- Finger grip for the fine screw that tilts a laser mirror.
- Datum: the screw's shoulder, z outward.
- Screw: a knurled stub 3.08 mm in diameter and 7 mm long rises from the shoulder. The grip must never slip or come off it.
- One turn of the screw tilts the mirror by 1.7 degrees.
- A lock nut, 12 mm in diameter, ends 2.7 mm below the shoulder, or 2.0 mm on the one of each mirror's two screws whose tip stands in a vee groove, and is turned by hand too.
- The next screw stands 24 mm away.
- Turning torque: under 20 N·mm.
- 1,800 a year, handled with dusty fingers.

Fine aim sets the diameter. On a 10 mm knob one turn is 31 mm at the rim, so 1 mm of finger movement tilts the mirror by 0.05 degrees. The knob also stays smaller than the 12 mm lock nut, which can then be gripped past it, and it leaves 14 mm to the next knob.

It is 13 mm long, turned and knurled from 6061 bar and anodised. The first 3.5 mm is a nose 8 mm in diameter.

The bore is reamed to 3.0 mm, 0.08 mm under the stub's knurl, which bites into the aluminium as the knob is pressed on. No set screw is needed for 20 N·mm. The bore is 8.5 mm deep, so the knob seats on the shoulder before the stub reaches the bottom, and the outer end stays closed.

CAD program (CadQuery, mm):

```python
"""Adjuster knob."""

import cadquery as cq

KNOB_L = 13
STUB_D = 3
STUB_L = 7

# knurled
result = (
    cq.Workplane("XZ")
    .polyline([
        (0, STUB_L + 1.5),
        (STUB_D / 2, STUB_L + 1.5),
        (STUB_D / 2, 0),
        (4, 0),
        (4, 3.5),
        (5, 4.5),
        (5, KNOB_L - 0.8),
        (4.2, KNOB_L),
        (0, KNOB_L),
    ])
    .close()
    .revolve(360, (0, 0, 0), (0, 1, 0))
)
```
